- Carries the left track unit of a toy robot base on the side of its tub.
- Datum: y forward from the drive axis, z up from the floor, x outboard from the base's centre plane.
- Tub: a seat at x 62 takes a round-ended foot in a recess 16.7 x 8.7, centred at y 44, z 34.7, with screw pilots at y 40 and 48. A 6.4 spigot at y 47.3, z 56 reaches x 72 and has a pilot in its end. Screws are 2.6 x 10.
- Track unit: inner face at x 85.2; holes of about 5.7 at (49, 67) and (45.4, 45), ending at x 95, where 2.6 screws enter from outside.
- Room: tub wall at x 63. An idler of radius 14 turns at (31, 81), outboard of x 71.4.
- Loads: 57 N upward at x 91, y 71; separately, 30 N outward at z 99.
- 100,000 a year, used indoors.

The outward pull decides how the arm is held. About the foot it gives 30 × 64.3 / 21.3 = 91 N at the spigot, so the arm has a cup, 6.6 in the bore, that slips over the spigot and is screwed to it. The foot is a pad of 16.4 x 8.4 with two screw holes.

I mould it in ABS as a dish 10 deep with 1.8 walls, open toward the track, so it draws without slides. Two pegs reach out to the track unit. They are 8 across up to a shoulder at its inner face, then 5.5 at the tip, with a pilot hole for the outer screws. A 4.6 core from the back keeps their walls near 1.9, so they don't sink. Under the upward load a peg's root may reach 33 MPa as a plain cantilever, which needs a test.

The rounded top has a radius of 8 and passes the idler with 0.8 to spare.

The model, in build123d:

```python
"""Left arm.

x is the base's y and y its z. z = 0 is the back of the dish, 65 from the base's centre plane.
The right arm is drawn with the track toward +z; the left one is its mirror image, with the track toward -z.
"""

import math
from functools import cache
from build123d import *

WALL = 1.8
DRAFT, FINE_DRAFT = 1.0, 0.6            # dish and foot; pegs, cup and bores
LEAD_IN, INSIDE_R = 0.4, 0.7
SCREW_PILOT = 1.9
SCREW_HOLE = 2.9
TRACK_X = 91
FRAME_HALF = 5.8
ARM_X, ARM_T = 65, 10
ARM_TOP, ARM_TOP_R = (49, 67), 8
ARM_FOOT, ARM_FOOT_R = (44, 34.7), 9
PEGS, PEG_D, PEG_CORE = [ARM_TOP, (45.4, 45)], 8, 4.6
PEG_END_D = 5.5                                                             # at the tip, in the track unit's holes
SEAT_X, PAD_H, FOOT_SCREWS = 62, 8.4, 8                                     # keyed foot
KEY_AT = (47.3, 56)
KEY_D = 6.4
KEY_L = 7
KEY_PLAY = 0.2
FOOT_HOLES = [(ARM_FOOT[0] + side * FOOT_SCREWS / 2, ARM_FOOT[1]) for side in (-1, 1)]


def lean(height, angle=DRAFT):
    return abs(height) * math.tan(math.radians(angle))


def polar(centre, radius, angle):
    return (centre[0] + radius * math.cos(math.radians(angle)), centre[1] + radius * math.sin(math.radians(angle)))


def bearing(a, b):
    return math.degrees(math.atan2(b[1] - a[1], b[0] - a[0]))


def discs(places, d, bore=0):
    with BuildSketch() as sketch:
        with Locations(*places):
            Circle(d / 2)
            if bore:
                Circle(bore / 2, mode=Mode.SUBTRACT)
    return sketch.sketch


def slot(at, length, width, angle=0):
    with BuildSketch() as sketch:
        with Locations(at):
            SlotOverall(length, width, rotation=angle)
    return sketch.sketch


def prism(sketch, z0, z1, angle=DRAFT):
    """The sketch at z0, drawn up or down to z1; its sides lean inward by the draft."""
    solids = []
    for face in sketch.faces():
        with BuildPart() as body:
            extrude(face.moved(Pos(0, 0, z0)), abs(z1 - z0), dir=(0, 0, z1 - z0))
            if angle:
                sides = [f for f in body.faces() if abs(f.normal_at().Z) < 0.5]
                draft(sides, Plane((0, 0, z0), z_dir=(0, 0, z1 - z0)), angle)
        solids += body.solids()
    return solids


def dished(sketch, z0, z1):
    """A drafted hollow whose floor, at z1, has rounded edges."""
    hollow = prism(sketch, z0, z1)[0]
    return hollow.fillet(INSIDE_R, hollow.edges().group_by(Axis.Z)[-1 if z1 > z0 else 0])


def turned(profile, at=(0, 0)):
    """A body of revolution about an upright axis from (radius, z) corners."""
    with BuildPart() as body:
        with BuildSketch(Plane.XZ):
            Polygon(*profile, align=None)
        revolve(axis=Axis.Z)
    return body.solid().moved(Pos(*at))


def pilot(d, mouth, floor, at=(0, 0)):
    """A cored hole with a lead-in and draft; d is its size at the floor."""
    way = math.copysign(LEAD_IN, floor - mouth)
    wide = d / 2 + lean(floor - mouth - way, FINE_DRAFT)
    return turned([(0, mouth), (wide + LEAD_IN, mouth), (wide, mouth + way), (d / 2, floor), (0, floor)], at)


def wrapped(circles):
    """Arcs (centre, radius, from, to) of a band drawn clockwise round the circles."""
    normals = []
    for (a, ra), (b, rb) in zip(circles, circles[1:] + circles[:1]):
        normals.append(bearing(a, b) + math.degrees(math.acos((ra - rb) / math.dist(a, b))))
    return [(c, r, normals[k - 1], normals[k - 1] - (normals[k - 1] - normals[k]) % 360) for k, (c, r) in enumerate(circles)]


def band(arcs, out=0):
    """The face inside the arcs and their tangents, grown by out."""
    with BuildSketch() as sketch:
        with BuildLine():
            for (c, r, a0, a1), (c2, r2, b0, _) in zip(arcs, arcs[1:] + arcs[:1]):
                end, start = polar(c, r + out, a1), polar(c2, r2 + out, b0)
                ThreePointArc(polar(c, r + out, a0), polar(c, r + out, (a0 + a1) / 2), end)
                if math.dist(end, start) > 1e-6:
                    Line(end, start)
        make_face()
    return sketch.sketch


def arm_arcs():
    return wrapped([(ARM_FOOT, ARM_FOOT_R), (ARM_TOP, ARM_TOP_R)])


PEG_SHOULDER = TRACK_X - FRAME_HALF - ARM_X
PEG_TIP = TRACK_X + FRAME_HALF - WALL - ARM_X


@cache
def make_right_arm():
    pad = SEAT_X - ARM_X
    with BuildPart() as arm:
        add(prism(band(arm_arcs()), ARM_T, 0))
        fillet(arm.edges().group_by(Axis.Z)[0], 0.6)
        add(dished(band(arm_arcs(), -WALL), ARM_T, WALL), mode=Mode.SUBTRACT)
        peg, spigot = PEG_D / 2, PEG_END_D / 2
        for at in PEGS:
            add(turned([(0, WALL), (peg + 0.2, WALL), (peg, PEG_SHOULDER), (spigot + lean(PEG_TIP - PEG_SHOULDER, FINE_DRAFT), PEG_SHOULDER),
                        (spigot, PEG_TIP - 0.3), (spigot - 0.3, PEG_TIP), (0, PEG_TIP)], at))
            add(pilot(SCREW_PILOT, PEG_TIP, PEG_SHOULDER - 2, at), mode=Mode.SUBTRACT)
        add(prism(discs(PEGS, PEG_CORE), 0, PEG_SHOULDER - WALL, FINE_DRAFT), mode=Mode.SUBTRACT)
        # Keyed foot, and the cup that is screwed onto the tub's spigot
        add(prism(slot(ARM_FOOT, FOOT_SCREWS + PAD_H, PAD_H), 0.7, pad))
        add(prism(slot(ARM_FOOT, FOOT_SCREWS + PAD_H - 2.8, PAD_H - 2.8), WALL + INSIDE_R, pad + WALL), mode=Mode.SUBTRACT)
        add(prism(discs(FOOT_HOLES, SCREW_HOLE), pad, 0, 0), mode=Mode.SUBTRACT)
        add(prism(discs([KEY_AT], KEY_D + 2 * WALL), WALL, KEY_L + WALL, FINE_DRAFT))
        add(pilot(KEY_D + KEY_PLAY, 0, KEY_L, KEY_AT), mode=Mode.SUBTRACT)
        add(prism(discs([KEY_AT], SCREW_HOLE), KEY_L, KEY_L + WALL, 0), mode=Mode.SUBTRACT)
    return arm.part


@cache
def make_left_arm():
    with BuildPart() as arm:
        add(make_right_arm().mirror(Plane.XY))
    return arm.part


result = make_left_arm()
```
